A small electronics box on a camera gimbal needs its closing side. On the bench the whole 0.4 kg unit stands on this part; in flight it faces the aircraft's belly.

Measured from the seam plane and the box's centre:
- The box is 54.5 mm square outside with 1 mm walls. Bosses of 4.2 mm on a 52.5 square have M1.6 threads, 3.6 deep.
- Sockets on the -y side hang 1.95 below the seam. They are 14.5 wide at x = -11.8 and 13.25 wide at x = 12.4. A smaller socket, 4.6 wide at x = 0.6, needs an opening for its plug down to 0.4 below the seam.
- The circuit board's underside is 2.3 above the seam.
- Some of the board's heat should leave through this part.
- At most 6 mm may stand below the seam, and 60 mm square is free.
- Screw heads must not touch the bench.

Quantity: 400 a year.

The sockets hang 1.95 mm below the seam, so this has to be a shallow tray. I put its floor 2.5 mm down and make it 4.5 mm deep overall, milled from 6061-T6.

Four 5.2 mm feet stand 0.3 mm proud at the corners. Each has a 3.4 mm counterbore, 2 mm deep, which sinks a 1.6 mm high cap head by 0.4 mm. That leaves 2.5 mm under the head, so an M1.6 × 5 screw gets 2.5 mm of thread in the box.

Lips 0.8 mm high on three sides locate the tray inside the box walls with 0.06 mm of play. The fourth side has none, because the socket windows are there: notches 2.1 mm deep for the large sockets and 0.5 mm for the small plug.

Sixteen grooves, 1.5 mm wide and 0.8 deep at 2.8 mm pitch, add 1.6/2.8 = 57% of surface across the ribbed strip. The floor under them is still 0.9 mm thick.

The part in CadQuery (millimetres):

```python
"""Box lid. z = 0 is the bench under the feet; the seam plane is at z = 4.5."""

import cadquery as cq

M16_CLEAR = 1.8
SLIP = 0.06
CORNER_R = 1.6  # inside corners are left by a 3 mm cutter
BOX_W, BOX_WALL, BOX_SCREWS = 54.5, 1, 52.5
SEAM_Z = 4.5
FOOT_D = 5.2
RIB_Z, RIB_H, RIB_PITCH, RIB_GAP, RIB_GAPS = 0.3, 0.8, 2.8, 1.5, 16
LID_FLOOR, LIP_T, LIP_L = 2, 0.8, 36
FOOT_BORE_D, FOOT_BORE_H = 3.4, 2
PORT_TOP, GH_SILL, SERVICE_SILL = 6.9, 2.4, 4  # the windows pass JST GH and SUR plugs
GH9_X, GH8_X, SERVICE_X = -11.8, 12.4, 0.6
PORTS = [(GH9_X, 15.5, GH_SILL), (GH8_X, 14.3, GH_SILL), (SERVICE_X, 7, SERVICE_SILL)]
PORT_R = 1


def corners(width, depth):
    return [(i * width / 2, j * depth / 2) for i, j in ((-1, -1), (1, -1), (1, 1), (-1, 1))]


def level(z):
    return cq.Workplane("XY", origin=(0, 0, z))


def port_windows():
    sketch = cq.Sketch()
    for x, width, sill in PORTS:
        sketch = sketch.push([(x, (sill + PORT_TOP) / 2)]).rect(width, PORT_TOP - sill).reset()
    return sketch.vertices().fillet(PORT_R).reset()


def box_room(boss_d, inset=0):
    """The inside of the box, between its corner bosses; inset on all sides but that of the sockets."""
    width = BOX_W - 2 * BOX_WALL
    return (
        cq.Sketch()
        .push([(0, -inset / 2)])
        .rect(width - 2 * inset, width - inset)
        .reset()
        .push(corners(BOX_SCREWS, BOX_SCREWS))
        .circle(boss_d / 2, mode="s")
        .reset()
        .vertices()
        .fillet(CORNER_R)
        .reset()
    )


feet = level(0).pushPoints(corners(BOX_SCREWS, BOX_SCREWS)).circle(FOOT_D / 2).extrude(SEAM_Z)
rib_gaps = level(RIB_Z).rarray(RIB_PITCH, 1, RIB_GAPS, 1).rect(RIB_GAP, BOX_W).extrude(RIB_H)
room = level(LID_FLOOR).placeSketch(box_room(FOOT_D, LIP_T + SLIP)).extrude(SEAM_Z)
lips = (
    level(SEAM_Z)
    .polarArray(BOX_W / 2 - BOX_WALL - SLIP - LIP_T / 2, 0, 180, 3)
    .rect(LIP_T, LIP_L)
    .extrude(LIP_T)
)
windows = (
    cq.Workplane("XZ", origin=(0, -BOX_W / 2, 0))
    .placeSketch(port_windows())
    .extrude(-BOX_WALL)
)

lid = (
    level(RIB_Z)
    .rect(BOX_W, BOX_W)
    .extrude(SEAM_Z - RIB_Z)
    .union(feet)
    .cut(rib_gaps)
    .cut(room)
    .union(lips)
    .cut(windows)
    .faces("<Z")
    .workplane(origin=(0, 0, 0))
    .pushPoints(corners(BOX_SCREWS, BOX_SCREWS))
    .cboreHole(M16_CLEAR, FOOT_BORE_D, FOOT_BORE_H)
)

result = lid
```
